- Covers the open top of a small drone's propeller hub and keeps grass out. Buyers see it first, from above.
- Hub: a round spigot 8.8 mm across and 2 mm high, on a shoulder about 10 mm across. The hub is hollow inside.
- It turns with the propeller at up to 5,000 rpm and must neither come off nor shake the rotor.
- Height available above the shoulder: 7.7 mm.
- It goes on by hand force late in assembly. 400,000 a year.

At 5,000 rpm any lopsided mass shakes the rotor, so the cap is a body of revolution: a dome 11.2 mm across and 6.7 mm high, with a wall of about 1 mm. It slightly overhangs the shoulder and hides the joint.

It is moulded in ABS and chromed outside.

Friction alone has to hold it. A plain tight bore would depend on every hundredth of a millimetre and strain the thin rim. Instead the bore clears the spigot by 0.06 mm, and six narrow ribs inside grip it, 0.09 mm tight. They crush a little as the cap goes on, which evens out the differences between parts. Even spacing keeps the balance, and a lead-in on each rib lets a thumb start the cap straight.

CAD program (OpenSCAD, mm):

```openscad
// Cap.

$fn = 96;

WALL = 1.0;
// on the diameter: the bore's play on the spigot, and how tight the ribs grip it; they crush, so that the rim is hardly strained
SEAT_PLAY = 0.06;
CRUSH = 0.09;
HUB_TOP = 72.3;
CAP_D = 11.2;
CAP_TOP = 79;
CAP_SEAT_D = 8.8;
CAP_SEAT = 2;

height = CAP_TOP - HUB_TOP;
r = CAP_D / 2;
seat = (CAP_SEAT_D + SEAT_PLAY) / 2;

// Points of the short arc from p to q; it bulges to the left of its way if radius > 0, else to the right.
function radius_arc(p, q, radius, steps = $fn / 4) =
    let (
        d = q - p,
        left = [-d[1], d[0]] / norm(d),
        c = (p + q) / 2 - sign(radius) * sqrt(radius * radius - d * d / 4) * left,
        a0 = atan2(p[1] - c[1], p[0] - c[0]),
        a1 = atan2(q[1] - c[1], q[0] - c[0])
    )
    [
        p,
        for (i = [1 : steps - 1])
            let (a = a0 + (a1 - a0) * i / steps)
            c + abs(radius) * [cos(a), sin(a)],
        q
    ];

// A (y, z) profile extruded to both sides.
module across_x(profile, half = 60) {
    rotate([90, 0, 90])
        linear_extrude(height = 2 * half, center = true)
            polygon(profile);
}

// Ribs without draft that grip a round part d across; it enters over their lead-in at z0.
module crush_ribs(d, z0, z1, count = 4, width = 0.6) {
    grip = (d - CRUSH) / 2;
    lead = z0 + 0.6;
    for (k = [0 : count - 1])
        rotate([0, 0, 45 + 360 * k / count])
            across_x([
                [grip, z1], [grip, lead], [grip + 0.35, z0],
                [grip + 0.6, z0], [grip + 0.6, z1]
            ], width / 2);
}

union() {
    rotate_extrude()
        polygon(concat(
            [[seat + 0.02, 0.3], [seat + 0.3, 0], [r, 0]],
            radius_arc([r - 0.05, height - r + 0.05], [0, height], -(r - 0.05)),
            radius_arc([0, height - WALL], [seat, CAP_SEAT + 0.2], r - WALL)
        ));
    crush_ribs(CAP_SEAT_D, 0.1, CAP_SEAT + 1, count = 6);
}
```
